- Closes the gap at the front of a wafer-pod load port, between a frame rail and the deck above, and carries the operator's lamps and buttons.
- Datum: middle of the rail's top front edge; y runs back, z up. The rail is a 50 x 50 tube, 1195 long between two posts, and can be reached from below.
- Deck: front edge at y 35, underside at z 97. It hides the strip's inside.
- Door below: outer face at y -30, top edge at z -5.
- Separate end plates, 1.5 thick, close the strip at x ±580.
- Holds 14 lamps that snap into 12 mm holes in 1.5 mm sheet, and a call button and an emergency stop for 22 mm holes.
- Operators stand in front and look down on it.
- Load: 80 N from a hand on a button.
- Clean room; wiped with alcohol and water.
- 24 a year.

The strip has to show lamps to someone standing over it, take a hard push on the stop button and survive constant wiping. I fold it from 304 sheet and polish it, since paint would wear off round the buttons. The lamps' clips set the thickness at 1.5 mm.

Two folds are enough. The lower flange lies on the rail, a front wall rises 63 mm, and an 80 mm face slopes back at 25 degrees, so the lamps look up at the operator. It ends about 2 mm short of the deck, so the two never rub.

A push of 80 N on a button acts 67 mm from the lower fold: 5.4 N m. If only 100 mm of the length carried it, that would be 143 MPa, still below the 210 or so at which 304 yields.

The deck hides the inside, so no nut could be held there. Three drawn collars in the flange are tapped M4, and the screws come up through the rail. At 24 a year, punching and folding need no tool of their own.

The part in FreeCAD (millimetres):

```python
"""Fascia. The brief's datum, the middle of the rail's top front edge, lies here at (0, -495, 745); the axes run the same ways."""

import math
import FreeCAD as App
import Part
from FreeCAD import Vector

TUBE = 50
SHEET = 1.5
PORT_FRONT = -525
COLLAR_H = 1.5


def both(half, middle=0):
    return (middle - half, middle + half)


def spaced(count, pitch, middle=0):
    return [middle + pitch * (k - (count - 1) / 2) for k in range(count)]


def bore(d, place):
    """A cutter through the sheet that lies under the place."""
    return Part.makeCylinder(d / 2, 3 * SHEET, Vector(0, 0, -2 * SHEET)).transformed(place.toMatrix())


def round_bends(shape, radius, points):
    """Fillet the long edges whose middles are at the points."""
    edges = [e for e in shape.Edges if any(e.CenterOfMass.distanceToPoint(p) < 0.01 for p in points)]
    return shape.makeFillet(radius, edges)


PORT_PANEL_D = 30
FASCIA_Z = 745
PORT_RAIL_Y = PORT_FRONT + PORT_PANEL_D
BUTTON_HOLE = 22.3
FASCIA_W, FASCIA_Y, FASCIA_KNEE, FASCIA_SLOPE, FASCIA_L = 1160, PORT_FRONT - 10, 808, 25, 80
SLOPE = math.radians(FASCIA_SLOPE)
STRIP = App.Placement(Vector(0, FASCIA_Y, FASCIA_KNEE), App.Rotation(Vector(1, 0, 0), FASCIA_SLOPE)) * App.Placement(Vector(0, FASCIA_L / 2, 0), App.Rotation())  # the middle of the sloping face
FASCIA_TOP = Vector(0, FASCIA_Y + FASCIA_L * math.cos(SLOPE), FASCIA_KNEE + FASCIA_L * math.sin(SLOPE))
SCREW_M = 4
FASCIA_SCREWS = [Vector(x, PORT_RAIL_Y + TUBE / 2, FASCIA_Z) for x in spaced(3, 420)]
LAMP_COLOURS = ("Yellow", "Green", "Orange", "Orange", "Orange", "Green", "Red")
LAMPS = [STRIP * App.Placement(Vector(x, 0, 0), App.Rotation()) for middle in both(277) for x in spaced(len(LAMP_COLOURS), 40.5, middle)]
CALL_BUTTON, PORT_STOP = (STRIP * App.Placement(Vector(x, 0, 0), App.Rotation()) for x in both(495))

# Bent sheet whose section runs along x
outer = [
    FASCIA_TOP,
    Vector(0, FASCIA_Y, FASCIA_KNEE),
    Vector(0, FASCIA_Y, FASCIA_Z),
    Vector(0, PORT_RAIL_Y + 40, FASCIA_Z),
]
inner = [
    FASCIA_TOP + Vector(0, SHEET * math.sin(SLOPE), -SHEET * math.cos(SLOPE)),
    Vector(0, FASCIA_Y + SHEET, FASCIA_KNEE - SHEET * math.tan((math.pi / 2 - SLOPE) / 2)),
    Vector(0, FASCIA_Y + SHEET, FASCIA_Z + SHEET),
    Vector(0, PORT_RAIL_Y + 40, FASCIA_Z + SHEET),
]
x0, x1 = both(FASCIA_W / 2 - SHEET)
section = Part.Face(Part.makePolygon(outer + inner[::-1] + outer[:1]))
strip = section.translated(Vector(x0, 0, 0)).extrude(Vector(x1 - x0, 0, 0))

# Bends have an inside radius of SHEET
strip = round_bends(strip, SHEET, inner[1:3])
strip = round_bends(strip, 2 * SHEET, outer[1:3])

# Drawn and tapped collars
collars = [Part.makeCylinder((SCREW_M + SHEET) / 2, COLLAR_H, p + Vector(0, 0, SHEET)) for p in FASCIA_SCREWS]
strip = strip.multiFuse(collars).removeSplitter()

holes = [bore(12, place) for place in LAMPS]
holes += [bore(BUTTON_HOLE, place) for place in (CALL_BUTTON, PORT_STOP)]
holes += [Part.makeCylinder(SCREW_M / 2, SHEET + COLLAR_H + 2, p - Vector(0, 0, 1)) for p in FASCIA_SCREWS]
strip = strip.cut(holes)

result = strip
Part.show(result)
```
